Someone will trip over the controller's cable, and this bracket has to take it: 60 N in any direction, 35 mm outside the socket's panel.

It carries a GX16-8 panel socket beside a motor. Datum: the panel's outer face (y = 0, motor side negative) and the side face of the motor's mount (z = 0, outward positive), with x across from the motor's axis.

- The mount ends at y = −53. It has M3 threads, 7 deep, at (x, y) = (−11, −67.5) and (10, −57).
- The socket has a 16 mm neck with two flats 14.6 apart, a 19 mm flange and a nut 19 across flats.
- A small circuit board stands 6 mm off the mount's face, on M3 standoffs at (1.5, −57) and (9, −64.5), 4.2 mm in diameter.
- A cover leaves 30.5 mm outward and 15.5 across toward +x; toward −x it is open.

300 a year, indoors.

A tug away from the mount is the worst case. It bends the bracket at the screw nearer the socket: 60 N × 92 mm = 5.5 N m. The same line also crosses a standoff's hole, so only 22.4 mm of the 30 mm width is left.

In 2 mm sheet that gives about 370 MPa, well past the usual yield of mild steel near 200. In 3 mm it is 164 MPa, a thin margin that a pull test must confirm, as DC01 has no guaranteed minimum yield. So I use 3 mm DC01, laser-cut and bent once into an angle, which needs no tooling.

The foot is 72 mm long and reaches past the motor to both mount screws. The upright is 30 mm high, just inside the cover. The socket sits 19 mm out, where its nut clears the 2 mm inside bend.

Its hole is 16.2 mm with flats 14.8 apart, so the socket cannot turn when the plug's ring is tightened. The 4.2 mm holes take clinched standoffs.

CAD program (CadQuery, mm):

```python
"""Socket bracket."""

import cadquery as cq

CLEAR = {2: 2.4, 3: 3.4, 4: 4.5, 5: 5.5, 6: 6.6}  # clearance holes, by thread
PANEL_Y, PANEL_BRACKET, PANEL_SOCKET_Z = 102, (30, 72, 30), 19  # width, foot, height
PANEL_T = 3  # sheet thickness, for a tug on the cable
PANEL_SCREWS = [(34.5, -11), (45, 10)]
GX_D = 16
GX_FLATS = 14.6
GX_PLAY = 0.2
BOARD_REAR = 71
BOARD_HOLES = [(33.5, 9), (26, 1.5)]
STANDOFF_D = 4.2
PANEL_FOOT_HOLES = [(z, y - PANEL_Y) for y, z in PANEL_SCREWS]
PANEL_STANDOFFS = [(y, BOARD_REAR - x - PANEL_Y) for x, y in BOARD_HOLES]
SHEET_R, SHEET_CORNER = 2, 2


def angle_bracket(size, foot_holes, thickness):
    """A bent angle: its foot lies on z = 0 toward -y, and the back of its upright on y = 0."""
    width, foot, height = size
    return (
        cq.Workplane("YZ")
        .polyline([(-foot, 0), (0, 0), (0, height), (-thickness, height), (-thickness, thickness), (-foot, thickness)])
        .close()
        .extrude(width / 2, both=True)
        .edges("|X and >Y and <Z")
        .fillet(SHEET_R + thickness)
        .edges(cq.selectors.NearestToPointSelector((0, -thickness, thickness)))
        .fillet(SHEET_R)
        .edges("(|Z and <Y) or (|Y and >Z)")
        .fillet(SHEET_CORNER)
        .copyWorkplane(cq.Workplane("XY", origin=(0, 0, thickness)))
        .pushPoints(foot_holes)
        .hole(CLEAR[3])
    )


def socket_section(play):
    """The threaded neck of a GX16 socket, with the two flats that keep it from turning."""
    return cq.Sketch().circle((GX_D + play) / 2).rect(2 * GX_D, GX_FLATS + play, mode="i")


angle, neck = angle_bracket(PANEL_BRACKET, PANEL_FOOT_HOLES, thickness=PANEL_T), socket_section(GX_PLAY)
bracket = (
    angle.copyWorkplane(cq.Workplane("XY", origin=(0, 0, PANEL_T)))
    .pushPoints(PANEL_STANDOFFS)
    .hole(STANDOFF_D)
    .cut(cq.Workplane("XZ", origin=(0, 0, PANEL_SOCKET_Z)).placeSketch(neck).extrude(PANEL_T))
)

result = bracket
```
